Empty memory sockets in a server would let cooling air slip past the processors, so each of the 24 sockets gets a dummy module, 1.2 million a year. It stands in a DDR4 socket made for a module of 133.35 x 31.25 mm: the slot is 1.5 mm wide, with a key 1.3 mm wide and 3.5 mm high, 5.6 mm from the middle, and end latches that close into notches from 14.6 to 17.6 mm above the module's lower edge. Neighbouring sockets are 9.4 mm apart, nothing may rise above the module's height, and people push the dummy home with both thumbs.

The dummy copies a module where the socket touches it and is free elsewhere. Its plate is 133.35 mm long and 1.4 mm thick, an easy fit in the 1.5 mm slot. A slot 1.5 mm wide and 4 mm deep clears the key, so it can't go in the wrong way round. Notches 2.1 mm deep take the latches.

A cap runs along the top, 124 mm long and 7.8 mm wide. It roofs most of the 9.4 mm pitch and leaves 1.6 mm to the next cap, so neighbours never bind. Two raised pads, 57 mm to each side of the middle, show the thumbs where to press and end at 31.25 mm.

A cross wall holds the air back. The air runs along the plate, and seen from the end, plate and cap alone would fill only 55 of the 294 mm² in each pitch up to the module's height, or 19%. So a wall 1.4 mm thick and 7.8 mm wide stands at the middle of the length, from 4 mm above the lower edge, just clear of the socket's body, up to the cap. With it the dummy fills 217 mm², or 74%.

At 1.2 million a year it is injection moulded, in flame-retardant PC-ABS. The mould opens across the plate, so notches, key slot, cap and cross wall all form without slides.

The model, in OpenSCAD:

```openscad
// Memory blank. DIMM outline, 133.35 x 31.25, with a cross wall against the air,
// under a cap that roofs most of the slot's pitch.

$fn = 96;

SIDES = [1, -1];
DRAFT = 0.6;
DIMM_L = 133.35;
DIMM_H = 31.25;

DIMM_NOTCH = 14.6;  // DIMM: latch notch above the card's edge
WALL_FOOT = 4;  // just clear of the socket's body

// Block w wide and h high, largest at y = 0, drafted over depth d to each side.
module drafted_block(w, h, d) {
    inset = d * tan(DRAFT);
    rotate([90, 0, 0])
        hull()
            for (m = [0, 1])
                mirror([0, 0, m])
                    linear_extrude(height = d, scale = [1 - 2 * inset / w, 1 - 2 * inset / h])
                        square([w, h], center = true);
}

module card() {
    translate([-DIMM_L / 2, -0.7, 0])
        cube([DIMM_L, 1.4, DIMM_H - 1]);
}

module notches() {
    for (s = SIDES)
        translate([s * DIMM_L / 2, 0, DIMM_NOTCH + 1.5])
            cube([4.2, 2, 3], center = true);
}

module key() {
    translate([5.6, 0, 0])
        cube([1.5, 2, 8], center = true);
}

// A moulded block, largest on the plane.
module cap() {
    translate([0, 0, DIMM_H - 1.2])
        drafted_block(124, 1.6, 3.9);
}

// Stands across the air, and runs up into the middle of the cap.
module cross_wall() {
    translate([0, 0, (WALL_FOOT + DIMM_H - 1.2) / 2])
        drafted_block(1.4, DIMM_H - 1.2 - WALL_FOOT, 3.9);
}

module thumb_pads() {
    for (a = SIDES)
        translate([a * 57, 0, DIMM_H - 0.5])
            cube([8, 5, 1], center = true);
}

union() {
    difference() {
        card();
        notches();
        key();
    }
    cap();
    cross_wall();
    thumb_pads();
}
```
